In a film-stretching unit, two swinging frames guide the film: a gate and a sprung dancer. Each has a lower and an upper arm of 6 mm steel, 535 mm apart between their facing sides, and this part ties them so that they swing as one. In the dancer it stands round the pivot, an 8 mm rod in bushes 10 mm across. The film there pulls with up to 170 N on a 65 mm lever, halfway up, while the spring holds only the upper arm. In the gate its axis stands 18 mm from a sheet-metal shield. One size should serve both frames, which makes 1,000 a year.

The tie mostly sees torsion: the lower arm's half of the film's torque, 170 x 65 / 2 = 5.5 N m, has to reach the spring at the top. A closed round tube is the stiffest shape for that, and it can stand round the dancer's pivot.

I take precision tube of S235, 25 mm outside with a 3 mm wall, sawn square to 535 mm. Under 5.5 N m it twists less than 0.1 degree, about 0.1 mm at the film, so the film runs straight. The 19 mm bore clears the rod and its bushes. In the gate, half the tube's width leaves 5.5 mm to the shield.

A thinner wall would be stiff enough, but 3 mm is easier to weld to 6 mm arms. The sawn length sets the arms' spacing, so the ends stay plain.

CAD program (OpenSCAD, mm):

```openscad
// Flap tube. It keeps the two arms of the gate, and those of the dancer, from twisting.

$fn = 96;
eps = 0.01;

PLATE = 6;
CARRIAGE_Z = [1130, 1684];
HINGE_WASHER = 3;
FLAP_Z = [CARRIAGE_Z[0] + HINGE_WASHER, CARRIAGE_Z[1] - HINGE_WASHER - 1];  // gate and dancer, over their arms
BETWEEN_ARMS = [FLAP_Z[0] + PLATE, FLAP_Z[1] - PLATE];
FLAP_TUBE = [25, 3];

// A washer, spacer, sleeve or bearing ring; also a coil spring at its fitted length.
module ring(bore, outside, high) {
    difference() {
        cylinder(d = outside, h = high);
        translate([0, 0, -eps])
            cylinder(d = bore, h = high + 2 * eps);
    }
}

ring(FLAP_TUBE[0] - 2 * FLAP_TUBE[1], FLAP_TUBE[0], BETWEEN_ARMS[1] - BETWEEN_ARMS[0]);
```
